We need 20,000 lower front covers a year for a folding drone, to keep spray off the front of its tub and the two arm roots beside it. Distances run out from the centre, forward from the joint with the rear covers, and up from the tub's underside: the tub is 140 mm wide with its front at 23, where it stands 28 high, rising to 43 at 12 and no higher before the joint; two bosses with 2.3 mm pilot holes end at 10, 42 out and 82 up, and a camera housing begins 118 up. Each root is 41 mm wide and no higher than 43, save for the 13 mm head of its hinge pin, which reaches 45.7, with its pivot 88 out, 6 forward and 23 up; its arm points 27° forward of sideways, and a hand-turned locking sleeve starts 21 mm beyond the pivot.

The cover carries only wind and handling loads, but has to wrap round the tub and both swept roots. I mould it in 2 mm polycarbonate, 1.8 mm at the fronts of the swept shoulders, with a straight forward pull.

Its front face is 26 mm ahead of the joint, leaving 1 mm between its inside and the tub. Two shoulders follow the arms at 27° and run over the roots. They reach at most 14 mm beyond the pivot, at least 7 mm short of the locking sleeve, so fingers can turn it. The shoulders' tops fall toward the front and their ends lean by 1.5°, which lets the mould open. The tops pass 1.2 mm above the heads of the hinge pins. Set 1 mm lower, they would clear them by only 0.2 mm, less than a moulded cover varies.

Above the shoulders the cover narrows to a chamfered prow and ends 0.2 mm from the camera housing. The two screws sit in deep wells 6.6 mm wide, so their 2 mm thick seats land directly on the bosses. The bottom is open, and the tub closes it between the roots.

CAD program (FreeCAD, mm):

```python
"""Lower front cover, or nose. Forward is -Y; the joint with the rear covers is at y = -134 and the tub's underside at z = 238."""

import math
import FreeCAD as App
import Part
from FreeCAD import Vector

Y = Vector(0, 1, 0)
Z = Vector(0, 0, 1)
SIDES = (1, -1)
WALL = 2  # moulded shells
DRAFT = 1.5
CLEAR = {2.2: 2.7, 2.5: 2.9, 2.9: 3.4, 3: 3.4}
FRONT = dict(rotor=(366, -282, 261), sweep=-27, length=312)
HALF_W = 70
BELLY = 238
WAIST = 335
NOSE_Y, NOSE_FLAT, NOSE_CHAMFER, NOSE_R, SEAM_Y = -160, 38, 24, 12, -134
SHOULDER_TOP = 286
SHOULDER_END = 14
SHOULDER_X = 95
VISOR_CHIN = 356
EYE_Z = 379
NOSE_SCREW_X, NOSE_SCREW_Z, NOSE_BOSS_Y = 42, 320, -144


def outline(points, radii):
    """A face with its corners rounded, each to its own radius."""
    corners = []
    for i, (p, r) in enumerate(zip(points, radii)):
        if not r:
            corners.append((p, None, p))
            continue
        a = (points[i - 1] - p).normalize()
        b = (points[(i + 1) % len(points)] - p).normalize()
        half = a.getAngle(b) / 2
        start, end = p + a * (r / math.tan(half)), p + b * (r / math.tan(half))
        middle = p + (a + b).normalize() * (r / math.sin(half) - r)
        corners.append((start, middle, end))
    edges = []
    for (start, middle, end), following in zip(corners, corners[1:] + corners[:1]):
        if middle is not None:
            edges.append(Part.Arc(start, middle, end).toShape())
        edges.append(Part.LineSegment(end, following[0]).toShape())
    return Part.Face(Part.Wire(edges))


def beyond(point, normal):
    """A large block on the outer side of a plane."""
    block = Part.makeBox(1000, 1000, 1000, Vector(-500, -500, 0))
    block.Placement = App.Placement(point, App.Rotation(Z, normal))
    return block


def boss(point, way, d, length, draft=0):
    if draft:
        return Part.makeCone(d / 2, d / 2 - length * math.tan(math.radians(draft)), length, point, way)
    return Part.makeCylinder(d / 2, length, point, way)


def hinge_axis(arm, side):
    """The pivot, and the direction along the open arm."""
    sweep = math.radians(arm["sweep"])
    along = Vector(side * math.cos(sweep), math.sin(sweep), 0)
    x, y, z = arm["rotor"]
    return Vector(side * x, y, z) - along * arm["length"], along


def lean(z):
    """How far the camera housing's drafted sides have come in at z."""
    return (z - WAIST) * math.tan(math.radians(DRAFT))


HINGES = [hinge_axis(FRONT, side) for side in SIDES]


def visor_form(inset):
    """The visor's underside and flanks, with rounded edges."""
    form = Part.makeBox(200, 90, 60, Vector(-100, -200, 340))
    for point, normal in [
            ((HALF_W - lean(EYE_Z), SEAM_Y, EYE_Z), (1, -0.1, math.tan(math.radians(DRAFT)))),
            ((0, NOSE_Y, VISOR_CHIN), (0, -1, -20)),
            ((NOSE_FLAT, NOSE_Y, VISOR_CHIN), (6, -1, -20))]:
        for s in SIDES if normal[0] else (1,):
            out = Vector(s * normal[0], normal[1], normal[2]).normalize()
            form = form.cut(beyond(Vector(s * point[0], point[1], point[2]) - out * inset, out))
    form = form.Solids[0]
    ridges = [e for e in form.Edges if e.BoundBox.YLength > 50 and e.BoundBox.ZMax < 390]
    return form.makeFillet(4 - inset, ridges)


def nose_form(inset):
    """The chamfered prow and the two shoulders that run out over the front roots."""
    run = NOSE_CHAMFER / (HALF_W - NOSE_FLAT)
    front, back, slant = NOSE_Y + inset, SEAM_Y + 30, inset * math.sqrt(1 + run * run)
    shoulder = outline([
        Vector(0, front, BELLY - 40), Vector(0, back, BELLY - 40),
        Vector(0, back, SHOULDER_TOP + 3 - inset), Vector(0, front, SHOULDER_TOP - 0.5 - inset)],
        [0, 0, 0, NOSE_R - inset])  # clears the hinge pins' heads by 1.2
    x_front = NOSE_FLAT + (inset - slant) / run
    x_back = NOSE_FLAT + (back - 15 - NOSE_Y - slant) / run
    r = NOSE_R + 4 - inset
    plan = outline([
        Vector(-x_front, front, BELLY - 30), Vector(x_front, front, BELLY - 30),
        Vector(x_back, back - 15, BELLY - 30), Vector(-x_back, back - 15, BELLY - 30)],
        [r, r, 0, 0])
    form = shoulder.translated(Vector(-HALF_W - 2, 0, 0)).extrude(Vector(2 * HALF_W + 4, 0, 0))
    for s, (pivot, along) in zip(SIDES, HINGES):
        form = form.fuse(shoulder.translated(Vector(s * (HALF_W + 2), 0, 0)).extrude(along * 90))
    return form.fuse(plan.extrude(Z * 220)).removeSplitter()


NOSE_SCREWS = [Vector(s * NOSE_SCREW_X, NOSE_BOSS_Y, NOSE_SCREW_Z) for s in SIDES]

room = nose_form(WALL)
for p in NOSE_SCREWS:
    room = room.cut(boss(p, -Y, 9.6, 20, -DRAFT))

nose = nose_form(0).cut(room)
nose = nose.common(Part.makeBox(300, 80, VISOR_CHIN + 8 - BELLY, Vector(-150, SEAM_Y - 80, BELLY)))
for s, (pivot, along) in zip(SIDES, HINGES):
    nose = nose.cut(beyond(pivot + along * SHOULDER_END, along))
    nose = nose.cut(beyond(Vector(s * SHOULDER_X, SEAM_Y, 0), Vector(s, -math.tan(math.radians(DRAFT)), 0)))
nose = nose.cut(visor_form(-0.2))
for p in NOSE_SCREWS:
    nose = nose.cut(boss(p - Y * WALL, -Y, 6.6, 20, -DRAFT))
    nose = nose.cut(boss(p, -Y, CLEAR[2.9], WALL))

result = nose.removeSplitter()
Part.show(result)
```
